A spraying drone's slide-in battery needs a tub for its cells, 1,000 a year. The stack of lithium cells is 99.4 mm wide, 160 mm long and 52.7 mm high, weighs about 2 kg, and may swell 6 mm in width over its life; it also needs 15 mm at its front end for a monitor board, whose plug, 30 mm wide and 14 mm high, comes out through the front wall flush with the top rim. A lid closes the rim and carries the whole pack, also in landings at three times its weight, and the tub hangs in a channel 144 mm wide at its floor, 63 mm below the rim, amid spray mist and possible cell faults.

Cells can fail hot, so the plastic must put itself out: PC-ABS of class V0, which also welds well. Injection moulding gives the deep tub in one piece.

With the lid welded on, a closed tub would have no way out for the gas of a failed cell, which could burst it. So its rear wall has a 20 mm hole, drilled after moulding with its centre 30 mm below the rim, under a stick-on vent membrane that keeps mist out and gives way to a rush of gas.

Outside it is 114 × 186 × 58 mm at the rim, which leaves 5 mm to the channel's floor. Draft of 1° narrows it downward, so the floor decides the room for swelling: 108.4 mm inside against 99.4 mm of cells leaves 9 mm, enough for 6 mm of swelling and squeezed foam. Above the cells 3.5 mm remain for a pad that keeps them down.

Walls are 1.8 mm. In a hard landing they carry 2 kg × 3 g ≈ 60 N, spread round the rim, where the lid is welded on.

The plug's notch is open at the rim and widens upward, so the mould needs no slide and the board can be lowered in with its plug attached. In a notch of just the plug's size, 30 mm wide and 14 mm deep, a slightly large plug would jam or stand above the rim, and there would be no room for a seal against mist. So the notch is 30.6 mm wide at its foot and 14.3 mm deep, which leaves 0.3 mm on each side and below. The gap round the plug is filled with neutral silicone, and the plug is held centred and flush with the rim while this sets, so that it still meets its socket. Corners are rounded 5 mm, and the bottom edge 2.8 mm.

The part in CadQuery (millimetres):

```python
"""Battery case."""

from math import radians, tan
import cadquery as cq

DRAFT = 1
CASE_HALF, CASE_YS, CASE_H, CASE_WALL = 57, (-80, 106), 58, 1.8
PLUG_SIZE, PLUG_GAP = (30, 13, 14), 0.3  # the gap is filled with neutral silicone
GAS_VENT_D, GAS_VENT_Z = 20, -30  # drilled after moulding, and covered with a stick-on vent membrane


def pad(length, width, z0, z1, corner=0, draft=DRAFT):
    """A drafted block that has its sizes at z0 and narrows toward z1."""
    sections = []
    for z, less in ((z0, 0), (z1, abs(z1 - z0) * tan(radians(draft)))):
        section = cq.Sketch().rect(length - 2 * less, width - 2 * less)
        if corner:
            section = section.vertices().fillet(corner - less).reset()
        sections.append(section.moved(cq.Location((0, 0, z))))
    return cq.Workplane("XY").placeSketch(*sections).loft(ruled=True)


CASE_L, CASE_Y = CASE_YS[1] - CASE_YS[0], sum(CASE_YS) / 2


def case_form(inset=0):
    return (
        pad(2 * (CASE_HALF - inset), CASE_L - 2 * inset, 0, inset - CASE_H, 5 - inset)
        .translate((0, CASE_Y, 0))
        .faces("<Z")
        .edges()
        .fillet(2.8 - inset)
    )


def plug_notch():
    return pad(PLUG_SIZE[0] + 2 * PLUG_GAP, 10, -PLUG_SIZE[2] - PLUG_GAP, 0, draft=-DRAFT).translate(
        (0, CASE_YS[0], 0)
    )


# way out for a failed cell's gas
gas_vent = (
    cq.Workplane("XZ", origin=(0, CASE_YS[1], GAS_VENT_Z))
    .circle(GAS_VENT_D / 2)
    .extrude(5, both=True)
)

result = case_form().cut(case_form(CASE_WALL)).cut(plug_notch()).cut(gas_vent)
```
